Please design the upper anchor for a suspension spring. It stands out sideways from the edge of a sliding aluminium plate, 12 mm thick, which has an M5 thread 12 mm deep in the middle of that edge.

Measured from the edge, the spring's axis is 22 mm out. The spring ends in an eye of 2 mm wire with a 12 mm opening, and it pulls at right angles to the post with up to 103 N. The eye has to be slipped on over the free end by hand and must stay in place while the plate moves. A fixed flange stands 57 mm from the edge, and nothing should project past the plate's two faces. Yearly need: 1,200, at four to a robot.

The eye opens to 12 mm and the plate is 12 mm thick, so a diameter of 11 mm passes through the one and stays within the other. A groove 3 mm wide and 9 mm across, centred 22 mm from the plate, holds the 2 mm wire. The spring's pull keeps the eye seated against the 1 mm step.

The post is a plain sleeve with a 5.5 mm bore, clamped by one long M5 screw in the plate's edge. This way the steel sleeve takes the bending, and the aluminium thread is only pulled. At the plate the moment is 103 × 22 = 2,270 N mm, or 19 MPa in the sleeve. A length of 26 mm leaves a 2.5 mm collar outside the groove and ample room to the flange.

It is turned from free-cutting bar, grooved, parted off and faced, then zinc-plated.

The part in FreeCAD (millimetres):

```python
"""Plate post."""

import FreeCAD as App
import Part
from FreeCAD import Vector

CLEAR = {3: 3.4, 4: 4.5, 5: 5.5, 6: 6.6, 8: 9}  # clearance holes, ISO 273 medium
EDGE_BREAK = 0.3
SLEEVE_L = 26
SPRING_POST_D = 11
GROOVE_AT = 22
GROOVE_W = 3
GROOVE_D = 9


def sleeve(d, bore, length):
    ring = Part.makeCylinder(d / 2, length)
    rims = [e for e in ring.Edges if isinstance(e.Curve, Part.Circle)]
    ring = ring.makeChamfer(EDGE_BREAK, rims)
    return ring.cut(Part.makeCylinder(bore / 2, length))


blank = sleeve(SPRING_POST_D, CLEAR[5], SLEEVE_L)

groove_base = Vector(0, 0, GROOVE_AT - GROOVE_W / 2)  # the spring's eye lies here
groove = Part.makeCylinder(SPRING_POST_D, GROOVE_W, groove_base).cut(
    Part.makeCylinder(GROOVE_D / 2, GROOVE_W, groove_base)
)
post = blank.cut(groove)

result = post
Part.show(result)
```
